- Keeps a motor's copper winding off the sharp steel edges at one end of its stator stack. It is in place before the coils are wound.
- All sizes are about the stack's axis. Bore 60 mm, 18 slots evenly spaced.
- Each slot has a neck 2.4 mm wide, up to radius 31 mm. Behind it the slot widens between teeth with parallel flanks, 5.6 mm apart, and ends at radius 46 mm. The coils and the liners round them, which cover the slot's walls, fill it with 0.15 mm to spare.
- The winding's head is 98 mm across and stands 3 mm off the steel.
- At one end of the motor, a 103 mm bore surrounds this part. On its way there with the stack, it passes the tip of a dowel in the housing, 50.4 mm from the axis.
- 400 V class winding, insulation class F, impregnated with resin.
- 6,000 a year.

The steel's edge is what cuts wire enamel, so the sheet repeats the stack's slots and bore exactly and covers every tooth's end. Smaller slots would get in the way of the coils, and larger ones would bare the edge. The slots' walls are left to the liners.

The outside is 100 mm. That reaches 1 mm past the winding's head all round, and still clears the 103 mm bore by 1.5 mm and the dowel's tip by 0.4 mm. One part so serves both ends.

I take 1 mm PET. It is stiff enough to stay flat while the wire is pulled over it, and it fills only a third of the 3 mm under the head, so resin can flow in. A matched punch and die cuts the whole outline in one stroke. A steel-rule die won't do: its rule can't be bent to the neck's sides, which are only 1 mm long, and it strays by more than the coils' 0.15 mm.

PET is usually rated for about 130 °C, less than the winding's class F. A heat run must show that the stack's ends stay below that.

The model, in build123d:

```python
"""End insulator."""

import math
from build123d import *

STATOR_BORE = 60
SLOTS, TOOTH_WIDTH, SLOT_OPENING, SLOT_NECK, SLOT_START, SLOT_END, SLOT_CORNER = 18, 5.6, 2.4, 31, 32.4, 46, 1.8
INSULATOR_D = 100
INSULATOR_THICKNESS = 1


def outline(corners, plane=Plane.XY):
    """A polygon through (x, y) or (x, y, corner radius)."""
    with BuildSketch(plane) as sketch:
        with BuildLine():
            FilletPolyline(*[corner[:2] for corner in corners], radius=[corner[2] if corner[2:] else 0 for corner in corners], close=True)
        make_face()
    return sketch.sketch


def slot_width(radius):
    """Half the width of a slot between teeth with parallel flanks."""
    half_pitch = math.pi / SLOTS
    return radius * math.tan(half_pitch) - TOOTH_WIDTH / 2 / math.cos(half_pitch)


def slot_corners(start):
    """One slot along +x, with its neck drawn from the radius start."""
    side = [(start, SLOT_OPENING / 2), (SLOT_NECK, SLOT_OPENING / 2), (SLOT_START, slot_width(SLOT_START)),
            (SLOT_END - SLOT_CORNER, slot_width(SLOT_END - SLOT_CORNER)), (SLOT_END, slot_width(SLOT_END) - SLOT_CORNER)]
    return [(x, -y) for x, y in side] + side[::-1]


def slotted_disc(diameter):
    with BuildSketch() as sketch:
        Circle(diameter / 2)
        Circle(STATOR_BORE / 2, mode=Mode.SUBTRACT)
        with PolarLocations(0, SLOTS):
            add(outline(slot_corners(STATOR_BORE / 2 - 1)), mode=Mode.SUBTRACT)
    return sketch.sketch


with BuildPart() as insulator:
    extrude(slotted_disc(INSULATOR_D), INSULATOR_THICKNESS)

result = insulator.part
```
